Oil filler cap for the crankcase of an outdoor farm pump. It is opened by hand, must seal against the case, and must let the case breathe as it warms up. Rain falls on it from above.

Measured from the machined face on top of the case:
- Threaded hole M24 x 1.5, 14 mm deep, open to the case below.
- Round the hole, an O-ring 32.5 x 3 lies in a groove from 31.5 to 39.5 mm in diameter, 2.3 mm deep.
- The face is 54 mm across and sunk into the sloping top of the case. The casting rises about 8.6 mm above it at the rear and 0.7 mm at the front. The pump stands on a level base.

Oil mist inside, no pressure. Yearly need: 600.

PA6 stands hot oil and is light to turn by hand. The blank is moulded, so it is built from separate rings joined by a 3 mm crown, which avoids one thick lump.

The middle ring is the threaded stem, which reaches 12 mm into the case. A 3 mm relief under the face lets the cap screw fully home. The next ring, 30 to 38.6 mm across, presses the O-ring down by 0.7 mm. The outer rim has 40 small ribs for grip and measures about 51 mm over them, inside the 54 mm face.

The case breathes through a 2 mm hole drilled sideways through stem and sealing ring, 4 mm above the face. It comes out below the rim, whose edge hangs at 10 mm, so rain from above runs off outside it. Water that gathers on the sunk face spills over the 0.7 mm front edge, below the hole's lower side at 3 mm.

The part in FreeCAD (millimetres):

```python
"""Filler cap."""

import math

import FreeCAD as App
import Part
from FreeCAD import Vector

FILLER_TAP = (24, 1.5, 14)
FILLER_H, FILLER_R, FILLER_RIM, FILLER_RIBS, FILLER_RELIEF, VENT = 23, 25, (10, 17), 40, (21.8, -3, 0), (2, 4)


def filler_blank():
    d, _, deep = FILLER_TAP
    low, high = FILLER_RIM

    # crown, rim, sealing skirt and threaded stem
    top = Vector(0, 0, FILLER_H)
    edge = Vector(FILLER_R - 2, 0, FILLER_H - 3)
    chord = edge - top
    sag = 90 - math.sqrt(90**2 - (chord.Length / 2) ** 2)
    mid = (top + edge) * 0.5 + Vector(-chord.z, 0, chord.x) * (sag / chord.Length)
    crown = Part.Arc(top, mid, edge).toShape()
    points = [
        (FILLER_R - 0.6, high + 1), (FILLER_R - 0.5, low), (22.2, low), (21.8, high),
        (19.7, high), (19.3, 0), (15, 0), (14.7, high + 1.5),
        (d / 2 + 0.6, high + 2), (d / 2 + 0.3, 0), (d / 2, 0), (d / 2, 2 - deep),
        (8.9, 2 - deep), (8.4, high + 2.5), (0, FILLER_H - 3),
    ]
    outline = Part.makePolygon([edge] + [Vector(x, 0, z) for x, z in points] + [top])
    profile = Part.Face(Part.Wire([crown] + outline.Edges))
    cap = profile.revolve(Vector(0, 0, 0), Vector(0, 0, 1), 360)

    ribs = []
    for i in range(FILLER_RIBS):
        a = 2 * math.pi * i / FILLER_RIBS
        pos = Vector((FILLER_R - 1) * math.cos(a), (FILLER_R - 1) * math.sin(a), low)
        ribs.append(Part.makeCone(1.3, 1.1, high - low, pos))
    return cap.fuse(ribs).removeSplitter()


vent = Part.makeCylinder(VENT[0] / 2, FILLER_R, Vector(0, 0, VENT[1]), Vector(1, 0, 0))
relief_base = Vector(0, 0, FILLER_RELIEF[1])
relief = Part.makeCylinder(FILLER_TAP[0] / 2 + 1, -FILLER_RELIEF[1], relief_base).cut(
    Part.makeCylinder(FILLER_RELIEF[0] / 2, -FILLER_RELIEF[1], relief_base)
)

result = filler_blank().cut(vent).cut(relief).removeSplitter()
Part.show(result)
```
